Two doors of an indoor switchgear cabinet have a viewing window of 280 × 170 mm. Behind each lies a laminated glass pane of 310 × 200 × 6 mm, 0.93 kg, in an equally thick steel surround welded to the door; this part holds the pane in from behind, without narrowing the view, and lets it be replaced. Measured from the window's centre, the surround has M5 threads at ±93.3 mm across and ±108 mm up, and two more at ±163 mm across on the centre line; the works needs 1,200 pieces a year.

The surround already carries the pane's weight and locates its edges, so all that is missing is a flat ring that stops the glass from coming out backward. I cut it from 2 mm galvanised DX51D, which needs no paint and no bending.

The opening is 284 × 174 mm. That is 2 mm back from the door's window on every side, so the ring stays out of a straight view, yet it still laps the glass by 13 mm all round.

Outside it measures 342 × 232 mm, which leaves 8 mm from the screw centres to the edge. Six 5.5 mm holes match the threads. Screws rather than rivets or glue let a fitter change a broken pane from inside the open door.

The model, in build123d:

```python
"""Window frame."""

from build123d import *

SHEET = 2
WINDOW = (280, 170)
PANE_SCREW = 23
PANE_RIM = 31


def grid(us, vs):
    return [(u, v) for u in us for v in vs]


def both(size):
    return (-size, size)


CUT = Mode.SUBTRACT
WAYS = {"+x": (1, 0, 0), "-x": (-1, 0, 0), "+y": (0, 1, 0), "-y": (0, -1, 0), "+z": (0, 0, 1), "-z": (0, 0, -1)}
CLEARANCE = {4: 4.5, 5: 5.5, 6: 6.6, 6.4: 6.5, 8: 9, 10: 11, 12: 13.5, 16: 17.5}


def across(axis, at):
    """The sketch plane square to an axis. Its two coordinates are the other axes, in the order x, y, z."""
    return {"x": Plane.YZ.offset(at), "y": Plane.XZ.offset(-at), "z": Plane.XY.offset(at)}[axis]


def outline(*corners):
    """A face through corners (u, v), or (u, v, radius) where they are rounded."""
    with BuildSketch() as face:
        with BuildLine():
            Polyline(*[corner[:2] for corner in corners], close=True)
        make_face()
        for u, v, radius in (corner for corner in corners if len(corner) == 3 and corner[2]):
            fillet(face.vertices().sort_by_distance((u, v, 0))[0], radius)
    return face.sketch


def rect(us, vs, radius=0):
    return outline((us[0], vs[0], radius), (us[1], vs[0], radius), (us[1], vs[1], radius), (us[0], vs[1], radius))


def centred(size, centre=(0, 0), radius=0, grow=0):
    return rect(*[(c - s / 2 - grow, c + s / 2 + grow) for c, s in zip(centre, size)], radius)


def discs(diameter, *centres):
    with BuildSketch() as face:
        with Locations(*(centres or [(0, 0)])):
            Circle(diameter / 2)
    return face.sketch


def prism(sketch, axis, start, end, mode=Mode.ADD):
    """Extrudes a sketch along an axis, from start to end."""
    extrude(across(axis, min(start, end)) * sketch, amount=abs(end - start), dir=WAYS["+" + axis], mode=mode)


def pane_screws(size):
    return grid(both(size[0] / 3), both(size[1] / 2 + PANE_SCREW)) + grid(both(size[0] / 2 + PANE_SCREW), [0])


size = WINDOW

with BuildPart() as frame:
    prism(centred(size, radius=8, grow=PANE_RIM), "z", 0, SHEET)
    prism(centred(size, radius=10, grow=2), "z", 0, SHEET, CUT)
    prism(discs(CLEARANCE[5], *pane_screws(size)), "z", 0, SHEET, CUT)

result = frame.part
```
